In this air tool a cylinder slides 3 mm toward a fixed upright. The part wanted is the fixed piston and rod inside it, which also brings in the air. Distances are forward from the upright's front face, with the cylinder at rest.
- Upright: 1.6 mm thick, 9 mm hole. The rod floats in it and is held by a 0.9 mm E-clip (DIN 6799, size 7) in front, and a 1 mm rubber washer and a 2 mm M8 × 0.75 nut behind.
- Cylinder bores: 8.5 mm from 4.3 to 9.9; 12.5 mm to 11.6; 15 mm beyond. The step at 9.9 is the rest stop.
- Return spring: 11 mm outside, 18 to 25 N, from 13.2 to 24.6.
- Air at 0.4 to 0.5 MPa enters by an M5 fitting at the rear, with 3.5 mm of thread, and must reach the space behind the piston's head.
- Seals: O-rings of 1 mm cord, low friction.
- 3,000 a year.

Piston, rod and stud all run about one axis, so they are turned in one piece from 303 stainless, with the running diameters in one chucking.

The head is 14.94 mm and the rod 8.44 mm, 0.06 under their bores. Their O-ring grooves squeeze the cord by 0.12 mm, or 12 %, so that the spring can overcome the rings. A collar of 10 mm meets the step at rest and keeps the head 0.2 mm off its own shoulder, so air can get behind it.

Air passes from the M5 thread down a 2.5 mm bore and out by a 1.2 mm cross hole through the collar. A pocket of 11.4 mm, 1.6 deep, centres the spring.

At the rear come the clip's groove and the M8 × 0.75 stud. The fine thread leaves wall around the M5. Two flats, 7.2 mm across, hold the part while nut and fitting are tightened.

The part in FreeCAD (millimetres):

```python
"""Plunger. Z points to the rear, against the brief's distances; z = 0 lies 0.9 mm forward of the upright's front face."""

import FreeCAD as App
import Part
from FreeCAD import Vector
from math import radians, tan

SHEET = 1.6
TAP_DRILL = {2: 1.6, 3: 2.5, 4: 3.3, 5: 4.2}
LEAD_IN = 0.3
BARREL_L = 38.5
BRACKET_REAR = 60
UPRIGHT_X = BRACKET_REAR - SHEET
SLIDE_BORE = 15
COLLAR_BORE_END = 10
ROD_BORE = 8.5
RUN_PLAY = 0.06  # off the diameter of what runs in these bores
CORD, GROOVE_W = 1, 1.4
PLUNGER_SQUEEZE = 0.12
PLUNGER_GROOVE_DEEP = CORD - PLUNGER_SQUEEZE
E_CLIP_D = 7
E_CLIP_T = 0.9
E_CLIP_GROOVE_W = 0.95
CUSHION_T = 1
NUT_T = 2
STUD_D = 8
STUD_CHAMFER = 0.4
SHOULDER_X = UPRIGHT_X - E_CLIP_T
STUD_L = BRACKET_REAR + CUSHION_T + NUT_T + STUD_CHAMFER - SHOULDER_X
PLUNGER_HEAD, COLLAR_L, COLLAR_D = 3, 1.9, 10
ROD_L = SHOULDER_X - BARREL_L - COLLAR_BORE_END
PLUNGER_FRONT = -(ROD_L + COLLAR_L + PLUNGER_HEAD)
ROD_GROOVE_Z = -4.6
ROD_FLATS, ROD_FLATS_L = 7.2, 3  # they hold it while nut and fitting are tightened
AIRWAY_D, CROSS_HOLE_D = 2.5, 1.2
CROSS_HOLE_Z = -(ROD_L + COLLAR_L / 2)
AIRWAY_END = CROSS_HOLE_Z - 0.7
PLUNGER_THREAD, PLUNGER_DRILL = 4.6, 6.6
SEAT_D = 11.4
PLUNGER_SEAT = 1.6


def turned(points):
    """A solid of revolution about Z from (radius, z) points."""
    outline = [Vector(r, 0, z) for r, z in points]
    face = Part.Face(Part.makePolygon(outline + outline[:1]))
    return face.revolve(Vector(0, 0, 0), Vector(0, 0, 1), 360)


def blind_thread(d, thread, drill):
    """A blind tapped hole from z = 0 downward, with its drill's point."""
    r = TAP_DRILL[d] / 2
    return turned([(0, 0), (d / 2, 0), (d / 2, -thread), (r, -thread), (r, -drill), (0, -drill - r * tan(radians(20)))])


def groove(r, floor, z):
    """Four (radius, z) points of a 1 mm O-ring's groove, z rising."""
    return [(r, z - GROOVE_W / 2), (floor, z - GROOVE_W / 2), (floor, z + GROOVE_W / 2), (r, z + GROOVE_W / 2)]


def plunger_outline():
    """(radius, z) along the plunger's outside; z = 0 is the shoulder that bears on the E-clip."""
    head, rod, c = (SLIDE_BORE - RUN_PLAY) / 2, (ROD_BORE - RUN_PLAY) / 2, LEAD_IN
    back = PLUNGER_FRONT + PLUNGER_HEAD
    return [(head - c, PLUNGER_FRONT), (head, PLUNGER_FRONT + c), *groove(head, SLIDE_BORE / 2 - PLUNGER_GROOVE_DEEP, PLUNGER_FRONT + PLUNGER_HEAD / 2), (head, back),
            (COLLAR_D / 2, back), (COLLAR_D / 2, -ROD_L), (rod, -ROD_L), *groove(rod, ROD_BORE / 2 - PLUNGER_GROOVE_DEEP, ROD_GROOVE_Z), (rod, 0),
            (E_CLIP_D / 2, 0), (E_CLIP_D / 2, E_CLIP_GROOVE_W), (STUD_D / 2, E_CLIP_GROOVE_W), (STUD_D / 2, STUD_L - STUD_CHAMFER), (STUD_D / 2 - STUD_CHAMFER, STUD_L)]


plunger = turned([(0, PLUNGER_FRONT + PLUNGER_SEAT), (SEAT_D / 2, PLUNGER_FRONT + PLUNGER_SEAT), (SEAT_D / 2, PLUNGER_FRONT), *plunger_outline(),
                  (AIRWAY_D / 2, STUD_L), (AIRWAY_D / 2, AIRWAY_END), (0, AIRWAY_END - AIRWAY_D / 2 * tan(radians(20)))])
plunger = plunger.cut(blind_thread(5, PLUNGER_THREAD, PLUNGER_DRILL).translated(Vector(0, 0, STUD_L)))
for side in (1, -1):
    y = side * (ROD_FLATS / 2 + 1)
    plunger = plunger.cut(Part.makeBox(ROD_BORE, 2, ROD_FLATS_L, Vector(-ROD_BORE / 2, y - 1, -ROD_FLATS_L)))
plunger = plunger.cut(Part.makeCylinder(CROSS_HOLE_D / 2, 2 * COLLAR_D, Vector(0, -COLLAR_D, CROSS_HOLE_Z), Vector(0, 1, 0)))

result = plunger
Part.show(result)
```
